We need the upright pivot for a cleaning robot's front caster. Heights are from the floor, on the pivot's axis.

The caster's plastic fork has a 3.92 mm hole from z 21 to z 24 and must turn with the pivot. Above it, a plain hole in the chassis runs from z 24 to z 42, tapering from 4.45 to 4.10 mm. The underside of a circuit board is at z 47. Below, a 20 mm roller has its axis at z 10, 6 mm behind the pivot.

When the robot is picked up, the caster must stay in, with under 0.5 mm of end play. On a sill the fork can take a 15.6 N push at z 8. The floor may be wet. Quantity: 100,000 a year.

The push acts 16 mm below the chassis hole and bends the pivot with 15.6 × 16 = 250 N·mm. In a 4 mm shank that makes 32 × 250 / (π × 4³) = 40 MPa, little for steel. The same 4 mm presses into the fork and turns freely in the chassis.

A 6 mm head under the fork carries it when the robot is lifted. The head is 1.2 mm high and chamfered below, which leaves 0.55 mm to the roller; a square corner would leave 0.25 mm.

At the top, a groove 3.2 mm in diameter and 0.65 mm wide takes a standard spring clip. Its upper edge lies 0.95 mm above the chassis hole; less the 0.6 mm clip, that leaves 0.35 mm of end play. The tip stops at z 44.3, 2.7 mm under the board.

The part is a headed pin, so I cold head it from C10C wire and roll the groove: quick, with hardly any scrap. Nickel plating keeps off rust.

The model, in build123d:

```python
"""Caster stem. Headed below, where a chamfer clears the roller, with a groove for a DIN 6799 3.2 clip."""

from build123d import *

WALL = 2
WELL_Z = 25
BUSH_Z = 42
STEM_D = 4
STEM_R, STEM_SEAT, STEM_TIP, STEM_GROOVE, CLIP_D = STEM_D / 2, WELL_Z - 2 - WALL, BUSH_Z + 2.3, (BUSH_Z + 0.3, BUSH_Z + 0.95), 3.2
STEM_PROFILE = [
    (0, STEM_SEAT - 1.2), (2.1, STEM_SEAT - 1.2), (3, STEM_SEAT - 0.3), (3, STEM_SEAT), (STEM_R, STEM_SEAT), (STEM_R, STEM_GROOVE[0]), *((CLIP_D / 2, z) for z in STEM_GROOVE),
    (STEM_R, STEM_GROOVE[1]), (STEM_R, STEM_TIP - 0.3), (STEM_R - 0.3, STEM_TIP), (0, STEM_TIP),
]
profile = STEM_PROFILE
at = (0, 0)

with BuildPart() as feature:
    with BuildSketch(Plane.XZ):
        Polygon(*profile, align=None)
    revolve(axis=Axis.Z)

result = Pos(*at) * feature.part
```
